A cardboard box of bait, 5 kg, rides under a drone on two cross tubes. This part holds its front right bottom corner and joins the tray's edge bars there. 40 a year. The datum is that corner of the box; measure inward across it, back along it, and up.

- The box needs 3 mm of play at the front and at the side.
- Cross tube: 18 mm outside, running across, 25 back and 13 below. It has a 3.4 mm hole, level and fore-and-aft, 20 inward.
- Side bar: angle of 12.7 x 12.7 x 1.6 mm that starts 45 back and runs rearward. Its inner faces lie level with the box's floor and 3 outside its side.
- Front bar: 22 x 2 mm strip that ends 35 inward. Its back lies 3 ahead of the box, its lower edge 10 below the floor.
- Hard landing: 50 N on this corner.
- Nothing may hang more than 25 below the tube's axis.

Three bars and a box meet here at different levels, so the part is a single print in PA12 powder, open side up.

The box stands on a 3 mm floor between two 4 mm walls that rise 19 mm above it. That is enough to hold card, and low enough to drop a box in. The cup is 52 mm across and 72 mm long outside, so that the bars can overlap it: the angle by 20 mm and the strip by 10 mm. Both lie glued in rebates of their own thickness, so their inner faces run on flush from the cup's and a sliding box doesn't catch. At the floor, the strip goes down between the front wall and the floor's front edge. If that edge ran on level with the wall's inner face, the two would stand only 2.0 mm apart, and a printed slot that tight won't surely take a 2 mm strip and its glue. So the floor's edge is cut back by 0.5 mm along the strip's rebate, which makes the slot 2.5 mm wide.

Below the floor, a 26 mm ring takes the cross tube with 0.3 mm of play. A block joins ring and floor, and carries the load straight down into the tube. An M3 bolt through ring and tube keeps the cup from turning or sliding.

CAD program (FreeCAD, mm):

```python
"""Front right cup. x runs to the right, y back and z up; the box's corner, the brief's datum, lies at (104, -160, 112)."""

import FreeCAD as App
import Part
from FreeCAD import Vector

M3_CLEAR = 3.4
SPOT_D = 10
PRINT_PLAY = 0.3  # on the diameter, where a tube enters a printed fitting
LEAD_IN = 0.5
PLATE_T = 2
FITTING_D = 27
BOLT_GRIP = 25
CROSS_Y = (-135, 200)
CROSS_Z = 99
CROSS_D = 18
BOX_W = 208
BOX_Y = (-160, 262)
BOX_Z = (112, 245)
CUP_PLAY, CUP_WALL, CUP_SIZE, CUP_Z, CUP_FLOOR = 3, 4, (52, 72), (100, 131), 3
CUP_RING_X = (66, 102)
CUP_BOLT_X = 84
ANGLE = 12.7
ANGLE_T = 1.6
RAIL_LAP = 20
STRIP_PLAY = 0.5  # between the end strip and the floor's edge, for tolerance and glue
BACK = Vector(0, 1, 0)
SIDES = (1, -1)


def rod(d, start, end):
    way = end - start
    return Part.makeCylinder(d / 2, way.Length, start, way)


def lead_in(d, mouth, inward):
    return Part.makeCone(d / 2 + LEAD_IN, d / 2, LEAD_IN, mouth, inward)


def bolt_way(at, way, grip, spot=SPOT_D):
    """An M3 hole across a tube joint, with a spot face at each end."""
    tools = [rod(M3_CLEAR, at - way * grip, at + way * grip)]
    for s in SIDES:
        tools.append(rod(spot, at + way * (s * grip / 2), at + way * (s * (grip / 2 + 8))))
    return tools


def slab(xs, ys, zs):
    return Part.makeBox(
        abs(xs[1] - xs[0]), abs(ys[1] - ys[0]), abs(zs[1] - zs[0]), Vector(min(xs), min(ys), min(zs))
    )


CUP_X = BOX_W / 2 + CUP_PLAY
CUP_Y = (BOX_Y[0] - CUP_PLAY, BOX_Y[1] + CUP_PLAY)
ANGLE_Y = (CUP_Y[0] - CUP_WALL + CUP_SIZE[1] - RAIL_LAP, CUP_Y[1] + CUP_WALL - CUP_SIZE[1] + RAIL_LAP)
STRIP_L = 2 * (CUP_X + CUP_WALL - CUP_SIZE[0] + RAIL_LAP / 2)
side = 1
end = 0

out = 2 * end - 1
x_in, y_in, floor = side * CUP_X, CUP_Y[end], BOX_Z[0]
x_out, y_out = x_in + side * CUP_WALL, y_in + out * CUP_WALL
x_far, y_far = x_out - side * CUP_SIZE[0], y_out - out * CUP_SIZE[1]
ring = [Vector(side * x, CROSS_Y[end], CROSS_Z) for x in CUP_RING_X]

cup = slab((x_out, x_far), (y_out, y_far), CUP_Z)
cup = cup.cut(slab((x_in, x_far), (y_in, y_far), (floor, CUP_Z[1])))
cup = cup.cut(slab((x_in, x_far), (y_in, y_far), (CUP_Z[0], floor - CUP_FLOOR)))
cup = cup.fuse(rod(FITTING_D - 1, *ring)).removeSplitter()
cup = cup.fuse(
    slab((ring[0].x, ring[1].x), (CROSS_Y[end] - BOLT_GRIP / 2, CROSS_Y[end] + BOLT_GRIP / 2), (CROSS_Z - 4, floor))
).removeSplitter()
cup = cup.cut(
    rod(CROSS_D + PRINT_PLAY, Vector(x_far, CROSS_Y[end], CROSS_Z), Vector(x_out, CROSS_Y[end], CROSS_Z))
)
cup = cup.cut(lead_in(CROSS_D + PRINT_PLAY, ring[0], Vector(side, 0, 0)))
for tool in bolt_way(Vector(side * CUP_BOLT_X, CROSS_Y[end], CROSS_Z), BACK, BOLT_GRIP):
    cup = cup.cut(tool)
lap = (ANGLE_Y[end] + out * 0.3, y_far - out * RAIL_LAP)  # rebates for the side angle and the end strip
cup = cup.cut(slab((x_in + side * ANGLE_T, x_in - side * (ANGLE - ANGLE_T + 0.3)), lap, (floor - ANGLE_T, CUP_Z[1])))
cup = cup.cut(
    slab(
        (side * (STRIP_L / 2 + 0.3), x_far),
        (y_in - out * STRIP_PLAY, y_in + out * PLATE_T),
        (CUP_Z[0] + 2, CUP_Z[1]),
    )
)

result = cup.removeSplitter()
Part.show(result)
```
